A robot's MIG/MAG torch has a live brass core that carries 250 A at 60% duty. The body holds that core, insulates it and is itself clamped to the robot.

Datum: the body's rear end, distances forward.
- Core: 30 mm across, 72 mm long, rear face at 24 mm. A nut at the front presses it backward, and the body must take that push.
- Front nut: internal thread M36 × 1.5, 22 mm long. It presses on a plug that stands out to 111 mm, and must not bottom on the body.
- Hose sleeve at the rear: internal thread M36 × 1.5, 15 mm long.
- Split clamp, metal that can be touched: 40 mm bore, from 42 to 84 mm.
- A 6 mm ceramic pin in the clamp, at 52 mm, enters from below and fixes body and core.

Heat comes back along the neck. 400 bodies a year.

This part must insulate, stay firm under a clamp and stand warmth. Acetal would creep under the clamp, so I turn the body from phenolic laminate and paint it.

It is 108 mm long and ends 3 mm short of the plug's front, so the nut presses the plug and never the body. The middle is 40 mm across for the clamp and the bore is 30 mm, which puts 5 mm of laminate between the live core and the clamp.

A rib in the bore, 4 mm long and 27.5 mm inside, ends at 24 mm. The core's rear face rests on it and takes the nut's push there. Both ends are turned down to 36 mm and threaded M36 × 1.5, 13 mm at the rear and 17 mm at the front. A reamed 6 mm hole at 52 mm lets the ceramic pin through to the core.

The part in build123d (millimetres):

```python
"""Torch body, standing on its rear end: Z runs forward and Y up, so the pin's hole is on the -Y side.

BODY_X, CORE_X, TORCH_Z and TORCH_KEY are places on the robot, where X runs forward and Z up; the body's rear end is at BODY_X there.
"""

from collections import namedtuple
from build123d import *

UP = (Align.CENTER, Align.CENTER, Align.MIN)
CUT = Mode.SUBTRACT
WAYS = {"+X": (1, 0, 0), "-X": (-1, 0, 0), "+Y": (0, 1, 0), "-Y": (0, -1, 0), "+Z": (0, 0, 1), "-Z": (0, 0, -1)}
Thread = namedtuple("Thread", "male d pitch start end")  # on the axis of a turned piece
Dowels = namedtuple("Dowels", "plane spots d length")  # each pin is centred on the plane, with half its length to each side


def facing(way, x=0, y=0, z=0):
    """The plane through a point that looks one way; upright planes have their own Y upward."""
    right = {"+X": "+Y", "-X": "-Y", "+Y": "-X"}.get(way, "+X")
    return Plane((x, y, z), x_dir=WAYS[right], z_dir=WAYS[way])


FINE = 1.5  # pitch of the threads at both ends
LEAD_IN = 0.5
TORCH_Z = 107
TORCH_D = 40
TORCH_M = 36
TORCH_KEY = Dowels(facing("+Z", 76, 0, TORCH_Z - TORCH_D / 2 + 1), ((0, 0),), 6, 16)  # a ceramic pin places body and core in the bracket
BODY_X = 24
CORE_X = 48
CORE_D = 30
Turned = namedtuple("Turned", "outside bore threads edge", defaults=((), (), LEAD_IN))


def steps(*rows):
    """Cylinders end to end: z, diameter, z, diameter, ... z."""
    return tuple((rows[k], z) for k in range(1, len(rows), 2) for z in (rows[k - 1], rows[k + 1]))


TORCH_BODY = Turned(steps(0, TORCH_M, 16, TORCH_D, 88, TORCH_M, 108), steps(0, CORE_D, CORE_X - BODY_X - 4, CORE_D - 2.5, CORE_X - BODY_X, CORE_D, 108),
                    (Thread(True, TORCH_M, FINE, 0, 13), Thread(True, TORCH_M, FINE, 108, 91)), 0.2)


def on(frame, feature):
    """A plane, seat, flat or screw pattern carried into another frame."""
    place = frame.location if isinstance(frame, Plane) else frame
    return Plane(place * feature.location) if isinstance(feature, Plane) else feature._replace(plane=on(place, feature.plane))


def within(plane, feature):
    """The same feature, in the coordinates of a piece that stands on that plane."""
    return on(plane.location.inverse(), feature)


def rod(d, z0, z1, mode=Mode.ADD, plane=Plane.XY, spots=((0, 0),)):
    with Locations(*[plane.location * Pos(x, y, z0) for x, y in spots]):
        Cylinder(d / 2, z1 - z0, align=UP, mode=mode)


def dowel_holes(*patterns):
    for p in patterns:
        rod(p.d, -p.length / 2 - 1, p.length / 2 + 1, CUT, p.plane, p.spots)


def spun(points, plane=None, rounds=()):
    """A body of revolution from (radius, z); rounds: (index of a corner, its radius)."""
    with BuildPart() as part:
        with BuildSketch(Plane.XZ) as half:
            Polygon(*points, align=None)
            for k, radius in rounds:
                fillet(half.vertices().sort_by_distance((*points[k], 0))[0], radius)
        revolve(axis=Axis.Z)
    return part.part if plane is None else plane.location * part.part


def half_section(t):
    """The closed outline (radius, z) of a turned piece, with its square outer corners broken."""
    inside = t.bore or ((0, t.outside[0][1]), (0, t.outside[-1][1]))
    ring, out = [Vector(d / 2, z) for d, z in (*t.outside, *inside[::-1])], []
    thread_ends = [Vector((th.d - th.pitch) / 2, th.end) for th in t.threads if not th.male]
    for a, b, c in zip(ring[-1:] + ring, ring, ring[1:] + ring[:1]):
        u, v = (b - a).normalized(), (c - b).normalized()
        broken = u.cross(v).Z > 0.95 and b.X > 3.5 and min((b - a).length, (c - b).length) > 1.9 * t.edge and all((b - end).length > 0.1 for end in thread_ends)
        out += [b - u * t.edge, b + v * t.edge] if broken else [b]
    return [(round(p.X, 3), round(p.Y, 3)) for p in out]


def turned(t):
    return spun(half_section(t))


def on_torch(x):
    return facing("+X", x, 0, TORCH_Z)


with BuildPart() as body:
    add(turned(TORCH_BODY))
    dowel_holes(within(on_torch(BODY_X), TORCH_KEY))

result = body.part
```
